We need the output shaft of a robot's wrist. A worm wheel turns it, and it turns the claw. The claw's cables run through its middle.

Measure along the shaft from the wheel's middle plane, towards the claw.
- Worm wheel: hexagon bore 21 mm across flats, from -7 to 7.
- Bearings: 20 × 32 × 7, from -14.5 to -7.5 and from 7.5 to 14.5.
- Gearbox: outer faces at -16 and 19.
- Claw: hexagon bore 17 mm across flats, from 20 to 33, held on by a ring for 17 mm shafts, 1 mm thick.
- Cable guide: a 12.8 mm spigot, 7 mm long, glued into the end at -16.
- The cables need a way at least 7.5 mm wide.

Peak torque is 80 N m, in both directions. It works in grease inside and rain outside. One per robot, 100 a year.

Torque enters and leaves through hexagons, because keyways would cut deep into a shaft that is already hollow. I turn it from tempered 42CrMo4, mill both hexagons, grind the bearing seats and blacken it.

The 21 mm hexagon is 15 mm long. Its ends are the shoulders for the two bearings, so no spacers are needed. The 20 mm seats lie on either side.

Outside the gearbox follows the 17 mm hexagon for the claw, then a groove 1.1 mm wide for the retaining ring. The groove lies beyond the claw, so it weakens nothing that carries torque.

The bore is 11 mm, ample for the cables. At the far end it widens to 13 mm, 8 mm deep, for the guide's spigot.

The claw's hexagon is the weakest place. Counted as a 17 mm tube with an 11 mm bore it has 796 mm³, and 80 N m makes 100 MPa. Tempered steel bears several times that.

The part in build123d (millimetres):

```python
"""Wrist shaft."""

import math
from build123d import *

CUT = Mode.SUBTRACT
K5 = 0.01


def both(v):
    return (-v, v)


def seated(d, section, over=K5):
    """The half section with its bearing seats of that diameter brought to their fit."""
    return [(r + over / 2 * (r == d / 2), z) for r, z in section]


WRIST_T = 32
WRIST_WALL = 8.5
WRIST_HEX = 21
WRIST_END_HEX = 17
WRIST_STUB = (20, 33)
WRIST_SHAFT = seated(20, [(5.5, -16), (9.5, -16), (10, -15.5), (10, -7.5), (11.8, -7.5), (11.8, 7.5), (10, 7.5), (10, 19.6), (9.6, 20), (9.6, 32.4), (9, 33), (8.1, 33), (8.1, 34.1), (8.45, 34.1), (8.45, 35.6), (8, 36), (6.5, 36), (5.5, 35)])  # grooved for a DIN 471 ring
WAY = {sign + axis: Vector(*(k * (axis == a) for a in "xyz")) for sign, k in (("+", 1), ("-", -1)) for axis in "xyz"}
DOWN, UP = (Align.CENTER, Align.CENTER, Align.MAX), (Align.CENTER, Align.CENTER, Align.MIN)


def point(face, level, p):
    return Vector({"x": (level, p[0], p[1]), "y": (p[0], level, p[1]), "z": (p[0], p[1], level)}[face[1]])


def on(face, level, points=((0, 0),)):
    """Places on a face, each with its z pointing out."""
    return [Plane(point(face, level, p), WAY["+y" if face[1] == "x" else "+x"], WAY[face]).location for p in points]


def path(face, level, corners, closed=True):
    """Lines from corner to corner, with a tangent arc at each corner that has a radius."""
    spots, turns = [point(face, level, c) for c in corners], []
    for k, (corner, p) in enumerate(zip(corners, spots)):
        if len(corner) < 3 or not corner[2]:
            turns.append([p])
            continue
        a, b, r = (spots[k - 1] - p).normalized(), (spots[(k + 1) % len(spots)] - p).normalized(), corner[2]
        half = math.acos(a.dot(b)) / 2
        turns.append([p + a * (r / math.tan(half)), p + (a + b).normalized() * (r / math.sin(half) - r), p + b * (r / math.tan(half))])
    edges = []
    for k, turn in enumerate(turns):
        if (k or closed) and (turn[0] - turns[k - 1][-1]).length > 1e-6:
            edges.append(Edge.make_line(turns[k - 1][-1], turn[0]))
        if len(turn) == 3:
            edges.append(Edge.make_three_point_arc(*turn))
    return Wire(edges)


def facing(face, wire):
    flat = Face(wire)
    return flat if flat.normal_at().dot(WAY[face]) > 0 else -flat


def sketch(face, level, corners):
    return facing(face, path(face, level, corners))


def half_section(corners):
    return sketch("-y", 0, corners)


def holes(places, d, depth):
    with Locations(*places):
        Cylinder(d / 2, depth, align=DOWN, mode=CUT)


def hex_flats(flats, z0, z1):
    with Locations((0, 0, z0)), PolarLocations(flats / 2 + 3, 6, 30):
        Box(6, flats, z1 - z0, align=UP, mode=CUT)


with BuildPart() as shaft:
    revolve(half_section(WRIST_SHAFT), Axis.Z)
    hex_flats(WRIST_HEX, *both(WRIST_T / 2 - WRIST_WALL))
    hex_flats(WRIST_END_HEX, *WRIST_STUB)
    holes(on("-z", -WRIST_T / 2), 13, 8)  # for the loom guide

result = shaft.part
```
